A flat-deck transfer cart for 30 t has a central spine that holds its battery, and this upright wall closes one long side of the spine's middle part; we need 40 a year. Measured from the middle of its lower edge, it stands on a floor plate, meets the underside of the deck 317 mm up, and ends against cross walls 730 mm to either side, while one more wall on each side butts against its outer face, between 430 and 450 mm out. It collects about 30 kN of spread deck load, and cables and 14 mm hoses must cross it from the compartments between 450 and 730 mm out, above battery guides that are 150 mm high.

The wall is a plain rectangle, 1,460 x 317 mm, laser-cut from 20 mm S355, so it needs no bending or machining before it is welded in.

As a simple beam it sees 30 kN x 1.46 m / 8 = 5.5 kN m. Its section modulus is 20 x 317² / 6 = 335 cm³, which gives 16 MPa. Strength is no issue, and there is room for generous cable openings.

Each side compartment gets one slot, 170 x 70 mm, centred 625 mm from the middle and 227 mm above the lower edge. The slot's lower edge is then at 192 mm, clear of the battery guides, and 55 mm of plate remains under the deck. Its ends are round, so there is no sharp corner to start a crack. It stops 20 mm short of the cross wall, which leaves room for the corner weld.

The model, in FreeCAD:

```python
"""Middle web. It lies flat, with y as the height above the ground: the middle of its lower edge is at x = 0, y = 93."""

import FreeCAD as App
import Part
from FreeCAD import Vector

DECK_Z = 430
LEDGE_Z = 85
LEDGE_T = 8
SILL_Z = LEDGE_Z + LEDGE_T
DECK_T = 20
WEB_T = 20
UNDER_Z = DECK_Z - DECK_T
CROSS_X = 730
TRUNK_Z = 320
BOX_WAY_X, BOX_WAY = 625, (170, 70)  # way for cables and hoses out of a side compartment
HANDS = (1, -1)


def oblong(at, size):
    x, y = at
    r = size[1] / 2
    h = size[0] / 2 - r
    wire = Part.Wire([
        Part.LineSegment(Vector(x - h, y - r, 0), Vector(x + h, y - r, 0)).toShape(),
        Part.Arc(Vector(x + h, y - r, 0), Vector(x + h + r, y, 0), Vector(x + h, y + r, 0)).toShape(),
        Part.LineSegment(Vector(x + h, y + r, 0), Vector(x - h, y + r, 0)).toShape(),
        Part.Arc(Vector(x - h, y + r, 0), Vector(x - h - r, y, 0), Vector(x - h, y - r, 0)).toShape(),
    ])
    return Part.Face(wire).extrude(Vector(0, 0, WEB_T))


result = Part.makeBox(2 * CROSS_X, UNDER_Z - SILL_Z, WEB_T, Vector(-CROSS_X, SILL_Z, 0))
for s in HANDS:
    result = result.cut(oblong((s * BOX_WAY_X, TRUNK_Z), BOX_WAY))

Part.show(result)
```
